The slatted basket of a fruit press opens in two halves, and this part is half of one of its hoops. Angles run from the latch pin, radii from the basket's centre. Thirteen slats, their outsides at radius 180 mm, are bolted on with M6 at 6.92 degrees and then every 13.85 degrees. At 180 degrees the hoop ends on a hinge eye, 12 mm across, centred at radius 186.5 mm. At the front it butts against the other half at minus 2 degrees, and an 11 mm latch eye sits on its outer face at 0 degrees. Wet fruit pulls the hoop with 4.1 kN, along a line 3.7 mm outside that face at the latch. It is splashed with acid juice. 3,000 a year.

The latch pulls outside the hoop, so bending decides the thickness. I choose S355 strip, 28 mm wide and 5 mm thick. The pull then acts 6.2 mm from the middle of the strip and makes 25 N m.

The weakest place is the first bolt hole, where 21.5 mm of width remains: 283 MPa in bending plus 38 MPa direct, about 320 against a yield of 355. At 4 mm the same sum gives about 455 MPa, which would bend it for good.

The strip is laser-cut with its thirteen 6.5 mm holes and then rolled to an inner radius of 180 mm, so it lies on the slats. It runs from minus 2 to 178.2 degrees, where its end meets the side of the hinge eye for a weld. Width stays full from end to end. Powder coating follows welding.

The model, in OpenSCAD:

```openscad
// Right band. Half a hoop, from the latch round to the hinge.

$fn = 96;
eps = 0.01;

M6_HOLE = 6.5;
SLATS = 26;
CAGE_R = 180;
SLAT_LAND = 8;
SLAT_STEP = 360 / SLATS;
SLAT_ANGLES = [for (k = [0 : SLATS - 1]) (k + 0.5) * SLAT_STEP];  // the right half first
BAND_W = 28;
BAND_T = 5;
BAND_IN = norm([CAGE_R, SLAT_LAND / 2]);
BAND_OUT = BAND_IN + BAND_T;
BAND_LAP = 2;  // degrees: the right bands end this far past the seam, and the left ones butt against them
EYE_D = 12;
HINGE_R = BAND_IN + EYE_D / 2 + 0.5;
BAND_END = 180 - acos((pow(BAND_OUT, 2) + pow(HINGE_R, 2) - pow(EYE_D / 2, 2)) / (2 * BAND_OUT * HINGE_R));  // where a band butts on its eyes

// A flat section, standing on this radius, swept round z from one angle to another.
module strip(r, width, height, start, end) {
    rotate([0, 0, start])
        rotate_extrude(angle = end - start, $fn = 720)
            translate([r, -height / 2])
                square([width, height]);
}

module hole() {
    translate([BAND_OUT - 2 * BAND_T, 0, 0])
        rotate([0, 90, 0])
            cylinder(d = M6_HOLE, h = 2 * BAND_T + eps);
}

difference() {
    strip(BAND_IN, BAND_T, BAND_W, -BAND_LAP, BAND_END);
    for (k = [0 : SLATS / 2 - 1])
        rotate([0, 0, SLAT_ANGLES[k]])
            hole();
}
```
